Two steel cross members, each 40 mm wide and 6 mm thick, stand 492 mm apart between centres and carry a robot's deck; this part links them under one of the two load rails, so that the rail doesn't sag between them. The rail is 30 mm wide and lies, with the 2 mm cover sheet under it, flat across the cross members' top faces, and its half of the payload is 1,500 N, which may all bear at mid-span. Below those top faces 45 mm of height is free, and 20 mm to each side of the rail's centreline; it's an outdoor machine, and 120 are needed a year.

This is a short beam whose top must lie level with the cross members. Steel box section, sawn to the 452 mm between their edges, does it without any folding. The cross members are steel, so it is welded to them, only beside and below, which keeps the top flat for the cover.

The section is 30 x 20 x 2 mm, as wide as the rail and well inside the free height. If the rail gave no help at all, 1,500 N at mid-span would make 1,500 x 452 / 4 = 170 Nm. With a section modulus of about 1,050 mm³ that is roughly 160 MPa, below the 235 MPa yield of S235, and the sag is about 1.3 mm. The rail shares the load in fact, so a stronger steel isn't needed.

CAD program (CadQuery, mm):

```python
"""Deck stringer."""

import cadquery as cq

STATIONS = (-195, 297)  # y of the two frames that carry the beams and the deck
BOW_W = 40
STRINGER_W, STRINGER_H, STRINGER_T, STRINGER_R = 30, 20, 2, 3  # box section under each rail
STRINGER_L = STATIONS[1] - STATIONS[0] - BOW_W


def box_section(width, height, wall, radius, length):
    outer = cq.Workplane("XY").rect(width, height).extrude(length).edges("|Z").fillet(radius)
    inner = (
        cq.Workplane("XY")
        .rect(width - 2 * wall, height - 2 * wall)
        .extrude(length)
        .edges("|Z")
        .fillet(radius - wall)
    )
    return outer.cut(inner)


tube = box_section(STRINGER_W, STRINGER_H, STRINGER_T, STRINGER_R, STRINGER_L)

result = tube
```
